This link joins shoulder and elbow of a 5 kg robot arm. Datum: the shoulder axis at the link's middle plane.

Shoulder: the link turns between cheeks 108 mm apart and must stay within 90 of the axis below it. It holds a reducer whose flange, 135 in diameter, sits 30.5 to the near side; body 110, twelve M5 on 124. Its motor, 80 square, and an 18 mm cable loom come in from the far side. Rubber seals 140 in diameter run on both cheeks.

Elbow: a parallel axis 448 higher. The next link, 112 wide, swings inside yours. Its reducer's output, 76 in diameter with eight M6 on 57, faces the near side 59.5 from the middle. On the far side, a motor 80 square and the loom, tied to its flat as a 14 mm bundle, pass through. The next link's seals, 125 in diameter, run on your fork's inner faces. Four buffers, 15 in diameter on M5 studs, stand on the fork's floor and stop that link at either end of its swing. The loom runs inside the link from joint to joint. A 72 × 60 circuit board needs a covered place near the elbow, with its 52 × 29 battery, on two M3 screws 60 apart, beside it. Pads on the link's back carry equipment on four M5, 50 × 130 apart.

Peak torque: 459 N m at the shoulder, 157 at the elbow. Coolant mist. 120 a year.

A hub below, a fork above and a cable way between them make a hollow shape. Milled from solid it would waste most of the block, and 120 a year won't pay for die-casting tools. I sand cast it in A356 over one core, parted on the middle plane with 1.3° of draft, and mill it from both sides.

The hub is 104 wide, 2 mm clear of each cheek, and its seal seats are 4.5 deep. The fork opens 116 for the 112 mm link. Its webs are 12 thick; the near one is machined to 8.5 where it takes the output's screws, and the far one has a 112 mm opening for motor and loom, which reach 40 + 14 = 54 from its centre.

The waist is about 90 deep at its narrowest, with 8 mm side walls. Counting only these, 459,000 / (2 × 8 × 90² / 6) = 21 MPa at peak torque.

Outside the webs, the fork's rims reach 86 from the middle. They form pockets for the board on one side and the loom on the other, and carry the covers' screws.

The model, in build123d:

```python
"""Lower arm."""

import math
from collections import namedtuple
from functools import cache
from build123d import *

UP, DOWN, RIGHT, LEFT, FAR, NEAR = (0, 0, 1), (0, 0, -1), (1, 0, 0), (-1, 0, 0), (0, 1, 0), (0, -1, 0)
STANDING = (Align.CENTER, Align.CENTER, Align.MIN)
PITCH = {3: 0.5, 4: 0.7, 5: 0.8, 6: 1, 8: 1.25, 10: 1.5, 12: 1.75, 16: 2}
CLEAR = {3: 3.4, 4: 4.5, 5: 5.5, 6: 6.6, 8: 9, 10: 11, 12: 13.5, 16: 18}
CLIP_REACH = 17
LEAD_IN = 0.5
LOWER_L = 448
ELBOW_OFFSET = 42
Unit = namedtuple("Unit", "name ratio od ft pcd n m body depth outd outz opcd on om bore ind inz ipcd im grams")
UNIT = {
    1: Unit("hollow unit 32, 118 N m", 80, 147, 11, 132, 12, 5, 115, 32.5, 97, 25, 72, 12, 5, 36, 54, 39.5, 45, 4, (2950, 900, 400)),
    2: Unit("keyed high-torque unit 32, 178 N m", 120, 135, 11, 124, 12, 5, 110, 32.5, 97, 25, 72, 12, 6, 14, 0, 32, 0, 0, (2300, 700, 250)),
    3: Unit("keyed unit 25, 67 N m", 100, 115, 9, 102, 12, 4, 90, 27.5, 76, 21, 57, 8, 6, 14, 0, 27, 0, 0, (1150, 350, 120)),
    4: Unit("hollow unit 17, 16 N m", 50, 84, 7, 74, 8, 3, 64, 28.5, 54, 20, 40, 8, 3, 19, 32, 35.5, 25.5, 3, (680, 200, 120)),
    5: Unit("flat unit 17, 11 N m", 50, 70, 4, 62, 8, 3, 54, 3, 40, 12, 27, 8, 3, 19, 32, 4, 25.5, 3, (160, 70, 22)),
    6: Unit("flat unit 14, 5.4 N m", 50, 58, 4, 52, 4, 3, 38, 9, 36, 10, 30, 4, 3, 8, 0, 8.5, 0, 0, (130, 50, 18)),
}
CLOCK_PIN = {1: (4, 16), 2: (4, 16), 3: (4, 16), 4: (3, 12), 5: (3, 8), 6: (3, 12)}
HOUSING_PIN = CLOCK_PIN | {4: (4, 20), 6: (3, 26)}
Belt = namedtuple("Belt", "pitch width teeth small large face hub")
BELT = {1: Belt(5, 9, 70, 30, 40, 13, 8), 4: Belt(3, 6, 59, 24, 40, 9, 4.5), 5: Belt(3, 6, 94, 24, 40, 9, 4.5)}
BASE_H = 215
J1_SEAT = 194
FLOOR_RECESS = 5
ELBOW_BUFFER = (15, 12, 5, 6)
SWING_Z = 217
SWING_GAP = 54
SWING_WEB = 66
FACED_R = {2: 84, 3: 79}  # cheeks and hubs are faced this far out, for the seals' lips and the link's way in
EQUIPMENT_X, EQUIPMENT_Z = 80, (128, 258)
LOWER_HALF, LOWER_GAP, LOWER_WEB, LOWER_FACE = 52, 58, 68, 86
LOWER_SIDE = [(0, 0, 77), (-122, 290, 200), (0, LOWER_L, 77), (-6, 385, 70), (-112, 212, -100), (-44, 112, -30)]
LOWER_COVER = [(0, LOWER_L, 69), (-6, 385, 62), (6, 268, 20), (49, 268, 20)]
LOWER_FORK = [(-20, 200, 0), (-4, 303, 14), (58, 299, 30), (110, 262, 0), (110, 560, 0), (-110, 560, 0), (-110, 200, 0)]
LOWER_SCREWS = [(0, 511), (-61, 464), (61, 464), (63, 380), (63, 308), (58, 258), (-3, 259), (-58, 364)]
BOARD_AT = (14, 362)
BOARD_HOLES = (64, 52)
BOARD_Y = 73
BATTERY_AT = (18, 312)
BATTERY_EARS = (-30, 30)
HOUSING_HALF = 56
J4_SEAT = -273
J4_MOTOR_Y = -24
FOREARM_WEB = 36
J6_SEAT = -64


def facing(point, z_dir, x_dir=None):
    """A place at a point with its z axis along a direction."""
    return Plane(point, x_dir or (FAR if z_dir[0] else RIGHT), z_dir).location


def ring(place, pcd, count, start=0):
    """Points on a bolt circle."""
    turns = [math.radians(start + 360 * k / count) for k in range(count)]
    return [tuple((place * Pos(pcd / 2 * math.cos(t), pcd / 2 * math.sin(t))).position) for t in turns]


def corners(size, at):
    """The four points of a level rectangle."""
    return [(at[0] + i * size[0] / 2, at[1] + j * size[1] / 2, at[2]) for i in (-1, 1) for j in (-1, 1)]


def shape(points):
    """A face through corners (x, y) or (x, y, radius)."""
    face = Face(Wire.make_polygon([p[:2] for p in points]))
    for p in points:
        if p[2:] and p[2]:
            face = face.fillet_2d(p[2], [face.vertices().sort_by_distance((*p[:2], 0))[0]])
    return face


def oblong(x0, x1, y0, y1, r=0):
    return shape([(x0, y0, r), (x1, y0, r), (x1, y1, r), (x0, y1, r)])


def band(circles, inset=0):
    """The face inside a band that runs anticlockwise round circles."""
    runs = []
    for (x0, y0, r0), (x1, y1, r1) in zip(circles, circles[1:] + circles[:1]):
        turn = math.atan2(y1 - y0, x1 - x0) - math.acos((r0 - r1) / math.hypot(x1 - x0, y1 - y0))
        out = Vector(math.cos(turn), math.sin(turn))
        runs.append(Edge.make_line(Vector(x0, y0) + out * (r0 - inset), Vector(x1, y1) + out * (r1 - inset)))
    return Face(Wire([e for a, b in zip(runs, runs[1:] + runs[:1]) for e in (a, Edge.make_tangent_arc(a @ 1, a % 1, b @ 0))]))


def boxed(x0, x1, z0, z1, r):
    """The circles of a rectangle with round corners."""
    return [(x0 + r, z0 + r, r), (x1 - r, z0 + r, r), (x1 - r, z1 - r, r), (x0 + r, z1 - r, r)]


def slab(circles, rows, mode=Mode.ADD):
    """Lofts a side outline across the link through rows (y, inset)."""
    loft([Plane.XZ.offset(-y) * band(circles, inset) for y, inset in rows], ruled=True, mode=mode)


def drafted(half, *outer):
    """Rows with 1.3 degrees of draft each way from the parting, and further rows outside them."""
    rows = [(half, half * math.tan(math.radians(1.3))), *outer]
    return [(-y, inset) for y, inset in rows[::-1]] + [(0, 0)] + rows


def along_x(face, x0, x1, mode=Mode.ADD):
    extrude(Plane.YZ.offset(x0) * face, x1 - x0, dir=RIGHT, mode=mode)


def along_y(face, y0, y1, mode=Mode.ADD):
    extrude(Plane.XZ.offset(-y0) * face, y1 - y0, dir=FAR, mode=mode)


def along_z(face, z0, z1, mode=Mode.ADD):
    extrude(Plane.XY.offset(z0) * face, z1 - z0, dir=UP, mode=mode)


def rounds(d, length, points, way=UP, mode=Mode.ADD):
    """Cylinders that start at points and run along a direction."""
    with Locations([facing(p, way) for p in points]):
        Cylinder(d / 2, length, align=STANDING, mode=mode)


Holes = namedtuple("Holes", "kind d depth points way blind fine", defaults=(DOWN, False, 0))


def pitch_of(h):
    return h.fine or PITCH[h.d]


def pilot(h):
    """Diameter and depth of the drilling under a tapped or reamed hole."""
    if h.kind == "tap":
        return round(h.d - pitch_of(h) + 0.01, 1), h.depth + 3 * pitch_of(h)
    return (round(h.d - (0.2 if h.d <= 13 else 0.5), 1), h.depth + 1.5) if h.kind == "ream" else (h.d, h.depth)


def holes(patterns):
    for h in patterns.values():
        r = h.d / 2
        profile = [(0, 0), (r + LEAD_IN, 0), (r, LEAD_IN), (r, h.depth)] if h.kind == "seat" else [(0, 0), (r, 0), (r, h.depth)]
        if h.blind:
            d, depth = pilot(h)
            profile += [(d / 2, h.depth), (d / 2, depth)] * (d < h.d) + [(0, depth + 0.3 * d)]
        else:
            profile += [(0, h.depth)]
        with Locations([facing(p, h.way) for p in h.points]):
            add(Solid.revolve(Plane.XZ * shape(profile), 360, Axis.Z), mode=Mode.SUBTRACT)


def sides(points, y):
    """Points (x, z) of a side outline, at y."""
    return [(x, y, z) for x, z in points]


@cache
def lower_arm_skin():
    with BuildPart() as skin:
        slab(LOWER_SIDE, drafted(LOWER_GAP, (LOWER_FACE, 7)))
        along_x(shape([(-100, 560), (-100, 258), (-40, 192), (40, 192), (100, 258), (100, 560)]), -100, 100, Mode.INTERSECT)  # flare to the fork
        with BuildPart() as waist:
            slab(LOWER_SIDE, drafted(LOWER_HALF))
            ends = waist.edges().group_by(Axis.Y)
            fillet(ends[0] + ends[-1], 5)
            split(bisect_by=Plane.XY.offset(210), keep=Keep.BOTTOM)
        along_y(shape(LOWER_FORK), -LOWER_GAP, LOWER_GAP, Mode.SUBTRACT)
        lead_in = shape([(72, -LOWER_GAP + 0.5), (80, -LOWER_GAP - 3.5), (80, LOWER_GAP + 3.5), (72, LOWER_GAP - 0.5)])
        revolve(Pos(0, 0, LOWER_L) * lead_in, Axis((0, 0, LOWER_L), NEAR), 180, mode=Mode.SUBTRACT)  # leads the seals' lips into the fork
        for z in EQUIPMENT_Z:
            slab(boxed(EQUIPMENT_X - 10, EQUIPMENT_X, z - 7, z + 7, 2), drafted(33))  # equipment pad
    return skin.part


def centres(b):
    """Distance between a belt's pulleys."""
    r1, r2, c = b.small * b.pitch / (2 * math.pi), b.large * b.pitch / (2 * math.pi), 100
    for _ in range(20):
        a = math.asin((r2 - r1) / c)
        c = (b.teeth * b.pitch - r1 * (math.pi - 2 * a) - r2 * (math.pi + 2 * a)) / (2 * math.cos(a))
    return c


PILOT_DEEP = 1.5
J4_MOTOR_Z = ELBOW_OFFSET - math.sqrt(centres(BELT[4]) ** 2 - J4_MOTOR_Y**2)
SEAT = {
    1: Pos(0, 0, J1_SEAT),
    2: facing((0, UNIT[2].outz - SWING_GAP - PILOT_DEEP, 0), NEAR),
    3: facing((0, UNIT[3].outz - LOWER_GAP - PILOT_DEEP, 0), NEAR),
    4: facing((J4_SEAT, 0, ELBOW_OFFSET), LEFT, (0, J4_MOTOR_Y, J4_MOTOR_Z - ELBOW_OFFSET)),
    5: facing((0, -FOREARM_WEB - UNIT[5].ft, 0), FAR),
    6: facing((J6_SEAT, 0, 0), LEFT),
}


def housing_pins(j, place):
    return ring(place, UNIT[j].pcd, 2, 105) if j == 6 else ring(place, UNIT[j].pcd, 1, 180 / UNIT[j].n)


def output_pin(j, place):
    return ring(place, UNIT[j].opcd, 1, -22.5 if j == 6 else 180 / UNIT[j].on)


def mark(point, way):
    """One of two marks across a joint's seam, which line up when the axis is at zero."""
    return Holes("drill", 3, 1.2, [point], way, True)


SEAL = {1: (200, SWING_Z - BASE_H), 2: (140, SWING_GAP - LOWER_HALF), 3: (125, LOWER_GAP - HOUSING_HALF), 4: (UNIT[4].od + 4, 1)}
FORK_SEAL_SEAT = 4.5


def flange_threads(j, depth, way, z=0):
    return Holes("tap", UNIT[j].m, depth, ring(SEAT[j] * Pos(0, 0, z), UNIT[j].pcd, UNIT[j].n), way)


def flange_pin(j, depth, way, z=0):
    return Holes("ream", HOUSING_PIN[j][0], depth, housing_pins(j, SEAT[j] * Pos(0, 0, z)), way, j == 6)


CLIPS = {"carriage": facing((34, CLIP_REACH, FLOOR_RECESS), UP, FAR), "swing": facing((42, SWING_WEB + 2, 284), FAR),
         "lower arm": facing((13, LOWER_WEB + 2, 325), FAR, LEFT), "upper arm": facing((-92, 3, -10), UP, NEAR)}


def clip_hole(link, way):
    return Holes("tap", 5, 6.5, [tuple(CLIPS[link].position)], way, True)


def buffer_holes(side, along):
    """Two tapped holes square to a side of the fork's floor, at a distance along it."""
    a, b = (Vector(x, 0, z) for x, z, _ in LOWER_FORK[side:side + 2])
    run = (b - a).normalized()
    return Holes("tap", ELBOW_BUFFER[2], ELBOW_BUFFER[3] + 1.3, [tuple(a + run * along + Vector(0, y)) for y in (-25, 25)], (run.Z, 0, -run.X), True)


ELBOW = facing((0, -LOWER_WEB, LOWER_L), NEAR)
HUB_WEB, GATE_FLAT = SEAT[2].position.Y + 14, -76
BOARD_POSTS = [p[:2] for p in corners(BOARD_HOLES, (*BOARD_AT, 0))]
LOWER_HOLES = {
    "near seal seat": Holes("sink", SEAL[2][0], FORK_SEAL_SEAT, [(0, -LOWER_HALF, 0)], FAR),
    "flange recess": Holes("sink", UNIT[2].od + 1, LOWER_HALF + SEAT[2].position.Y, [(0, -LOWER_HALF, 0)], FAR),
    "far seal seat": Holes("sink", SEAL[2][0], FORK_SEAL_SEAT, [(0, LOWER_HALF, 0)], NEAR),
    "reducer seat": Holes("seat", UNIT[2].body, 14, [tuple(SEAT[2].position)], FAR),
    "reducer screws": flange_threads(2, 14, FAR),
    "axis 3 screw face": Holes("sink", 76, 3, [(0, -LOWER_WEB - 3, LOWER_L)], FAR),
    "axis 3 screws": Holes("drill", CLEAR[6], LOWER_WEB - LOWER_GAP, ring(ELBOW, UNIT[3].opcd, UNIT[3].on), FAR),
    "axis 3 pilot": Holes("sink", UNIT[3].outd, PILOT_DEEP, [(0, -LOWER_GAP, LOWER_L)], NEAR),
    "board faces": Holes("sink", 12, 2, sides(BOARD_POSTS, -BOARD_Y - 2), FAR),
    "board": Holes("tap", 3, 8, sides(BOARD_POSTS, -BOARD_Y), FAR, True),
    "near cover": Holes("tap", 4, 10, sides(LOWER_SCREWS, -LOWER_FACE), FAR, True),
    "far cover": Holes("tap", 4, 10, sides(LOWER_SCREWS, LOWER_FACE), NEAR, True),
    "equipment screws": Holes("tap", 5, 9, [(EQUIPMENT_X, y, z) for y in (-25, 25) for z in EQUIPMENT_Z], LEFT, True),
    "reducer dowel": flange_pin(2, 14, FAR),
    "axis 3 dowel": Holes("ream", CLOCK_PIN[3][0], LOWER_WEB - LOWER_GAP, output_pin(3, ELBOW), FAR),
    "front buffers": buffer_holes(0, 86),
    "rear buffers": buffer_holes(1, 24),
    "battery": Holes("tap", 3, 7, [(BATTERY_AT[0] + x, -LOWER_WEB - 2, BATTERY_AT[1]) for x in BATTERY_EARS], FAR, True),
    "loom clip": clip_hole("lower arm", NEAR),
    "axis 2 mark": mark((0, -LOWER_HALF, FACED_R[2] + 4), FAR),
    "axis 3 mark": mark((LOWER_SIDE[2][2] - 2, -LOWER_GAP - 6, LOWER_L), LEFT),
}


@cache
def lower_arm_room():
    with BuildPart() as room:
        revolve(shape([(0, -55), (65, -55), (65, -33), (52, -33), (52, HUB_WEB), (68, HUB_WEB, 2), (68, 44, 4), (62, 44), (62, 55), (0, 55)]), Axis.Y)  # hub
        along_z(oblong(-4, 68, -44, 44, 8), 82, 278)  # waist
        along_z(oblong(0, 60, -8, 42, 8), 20, 100)
        along_x(shape([(-38, 202), (38, 202), (72, 239, 6), (72, 276, 3), (-72, 276, 3), (-72, 239, 6)]), 2, 62)  # flare
        for side in (-1, 1):
            along_y(band(LOWER_COVER, 11), side * (LOWER_WEB + 2), side * (LOWER_FACE + 3))
        along_y(oblong(6, 52, 261, 288, 8), -80, 80)  # cable way between the cheeks
        rounds(112, 20, [(0, LOWER_GAP - 2, LOWER_L)], FAR)  # the motor and the harness pass here
        rounds(9, 6, sides(BOARD_POSTS, -BOARD_Y - 1.5), FAR, Mode.SUBTRACT)
        rounds(13, 16, LOWER_HOLES["equipment screws"].points, LEFT, Mode.SUBTRACT)
    return room.part


with BuildPart() as arm:
    add(lower_arm_skin())
    add(lower_arm_room(), mode=Mode.SUBTRACT)
    split(bisect_by=Plane.XY.offset(GATE_FLAT))  # the gate is milled off under the hub
    holes(LOWER_HOLES)

result = arm.part
```
